One shaft carries the drive across a toy robot's gear case, from a slipping clutch on the left to a sun gear on the right. 200,000 a year.

Positions are from the middle plane, left positive. Its ends run in greased plastic slots 1.28 mm wide, in walls from ±15.1 to ±16.25.

- Clutch ring: 13.3 to 14.9, bore 1.19 mm, must turn with the shaft.
- Second gear: 8.6 to 13.3, bore 1.58 mm, turns freely.
- Clutch spring: 2.5 mm outside, 1.7 inside; pushes the second gear left with 4 N from a seat at −2.0.
- Drag spring: 2.6 mm outside, 2.2 inside; pushes the rocker right with 0.17 N from a seat at −2.6.
- Rocker: −7.6 to −11.6, bore 1.58 mm, rocks freely.
- Sun gear: −11.6 to −14.9, bore 1.19 mm, must turn with the shaft.

Both pressed parts have 0.3 mm lead-in chamfers and need a positive stop. The clutch slips at 5 mN m at most.

Two springs push in opposite directions from almost the same place, so one collar, 2.8 mm across and 0.6 thick, seats both. Everything else slides on from its own end.

The middle is 1.5 mm in diameter, a running fit in second gear and rocker. The tips are 1.2 mm, and their knurls hold clutch ring and sun gear. Plain tips would be only 0.01 mm over the bores, too little to rely on for the drive. So each knurl has 18 crests, 1.3 mm across, which bite 0.055 mm into the bore. In the clutch ring, the shorter grip, 5 mN m puts 8 N on 18 × 0.055 × 1 = 1 mm² of plastic: 8 MPa, little for PA6. The knurls run from each step to ±14.6, where the bores' outer chamfers begin, and no further, since such crests don't fit the 1.28 mm slots. Each step reaches 0.15 mm into the pressed part's chamfer and stops it there, which sets the spacing without a gauge. Beyond the knurls the tips stay smooth as journals. The shaft is 32.2 mm long and its ends are pointed by 0.2 mm.

At 5 mN m the knurl's 1.1 mm root sees 16 × 5 / (π × 1.1³) = 19 MPa, little for steel. C10C wire suits cold heading: a few blows upset the collar and extrude both tips, and the knurls are rolled on afterwards, with no turning and no waste. Nickel plating keeps it from rusting.

The model, in FreeCAD:

```python
"""Cross shaft. The collar seats both springs. Sun gear and clutch ring are pressed on, each from its own end and up to a shoulder."""

import FreeCAD as App
import Part
from FreeCAD import Vector

LEAD_IN = 0.3
OUTPUT_END = 13.3
SUN_X = (11.6, 14.1)
SHAFT_END = 16.1
SHAFT_D, SHAFT_TIP, SHAFT_COLLAR, SHAFT_COLLAR_X = 1.5, 1.2, 2.8, (-2.6, -2)
KNURL_D, KNURL_ROOT, KNURL_CRESTS, KNURL_END = 1.3, 1.1, 18, 14.6  # the knurls end where the bores' outer lead-ins begin, short of the slots
SHOULDER_SINK = LEAD_IN - (SHAFT_D - SHAFT_TIP) / 2  # the shaft's shoulders reach so far into the lead-ins of sun gear and clutch ring, and stop them there


def turned(points):
    """A profile of (r, z), revolved about the z axis."""
    outline = [Vector(r, 0, z) for r, z in points]
    face = Part.Face(Part.makePolygon(outline + outline[:1]))
    return face.revolve(Vector(0, 0, 0), Vector(0, 0, 1), 360)


SHAFT_PROFILE = [(0, -SHAFT_END), (SHAFT_TIP / 2 - 0.2, -SHAFT_END), (SHAFT_TIP / 2, 0.2 - SHAFT_END), (SHAFT_TIP / 2, -SUN_X[0] - SHOULDER_SINK), (SHAFT_D / 2, -SUN_X[0] - SHOULDER_SINK),
                 (SHAFT_D / 2, SHAFT_COLLAR_X[0]), (SHAFT_COLLAR / 2, SHAFT_COLLAR_X[0]), (SHAFT_COLLAR / 2, SHAFT_COLLAR_X[1]), (SHAFT_D / 2, SHAFT_COLLAR_X[1]),
                 (SHAFT_D / 2, OUTPUT_END + SHOULDER_SINK), (SHAFT_TIP / 2, OUTPUT_END + SHOULDER_SINK), (SHAFT_TIP / 2, SHAFT_END - 0.2), (SHAFT_TIP / 2 - 0.2, SHAFT_END), (0, SHAFT_END)]

shaft = turned(SHAFT_PROFILE)
for start, end in ((-KNURL_END, -SUN_X[0] - SHOULDER_SINK), (OUTPUT_END + SHOULDER_SINK, KNURL_END)):  # knurls for sun gear and clutch ring
    knurl = Part.makeCylinder(KNURL_D / 2, end - start, Vector(0, 0, start))
    shaft = shaft.fuse(knurl).removeSplitter()
    # square vees between the crests
    root = Vector(KNURL_ROOT / 2, 0, start)
    corners = [root, root + Vector(0.11, -0.11, 0), root + Vector(0.11, 0.11, 0), root]
    vee = Part.Face(Part.makePolygon(corners)).extrude(Vector(0, 0, end - start))
    vees = [vee.rotated(Vector(0, 0, 0), Vector(0, 0, 1), i * 360 / KNURL_CRESTS) for i in range(KNURL_CRESTS)]
    shaft = shaft.cut(vees).removeSplitter()

result = shaft
Part.show(result)
```
